A hydraulic cylinder of 28 kg is carried by a loop of 12.7 mm round bar at its side, and this part ties the loop to the cylinder's plain 127 mm body. The body is hardened and tempered steel under pressure, so it may be neither welded nor drilled. Opposite the loop, two tube eyes of 17.5 mm diameter and 20 mm length sit on the outside, and a 3/8 in bolt draws them together with about 3.7 kN. A jerk of 820 N on the loop must not make anything slip. Make 1,500 a year, for use in the rain.

With no welding or drilling allowed, friction has to hold the handle. A split band of mild steel S235 goes round the body, with eyes and loop welded to it before painting. With 3.7 kN in the bolt and a friction coefficient of 0.15, the grip is 2 × 3.7 × (1 − e^(−0.15π)) = 2.8 kN, more than three times the jerk.

The strip is 50.8 mm wide, which gives the loop a long weld, and 3.42 mm thick. It is laser-cut and rolled to a single radius, with no bent-up ends to form. The 5 mm split lets the band close by about 1.6 mm in diameter, so it can pull tight on the paint before the eyes meet.

The bolt pulls about 10 mm outside the strip's middle. Alone, the strip would see 3,700 × 10 / 99 = 374 MPa in bending there, above its yield, so a test has to show that the eyes and the body keep it in shape.

The model, in CadQuery:

```python
"""Handle band."""

from math import pi
import cadquery as cq

INCH = 25.4
COLLAR_THREAD = (127, INCH / 12)  # 5-12 UN, for press frames
BODY_D = COLLAR_THREAD[0]
BAND_W = 50.8
BAND_T = 3.42
SPLIT = 5
BAND_R = BODY_D / 2 + BAND_T

gap = SPLIT / BAND_R * 180 / pi
strap = (
    cq.Workplane("XZ")
    .moveTo(BODY_D / 2, 0)
    .rect(BAND_T, BAND_W, centered=(False, True))
    .revolve(360 - gap, (0, 0, 0), (0, 1, 0))
    .rotate((0, 0, 0), (0, 0, 1), gap / 2 - 180)
)

result = strap
```
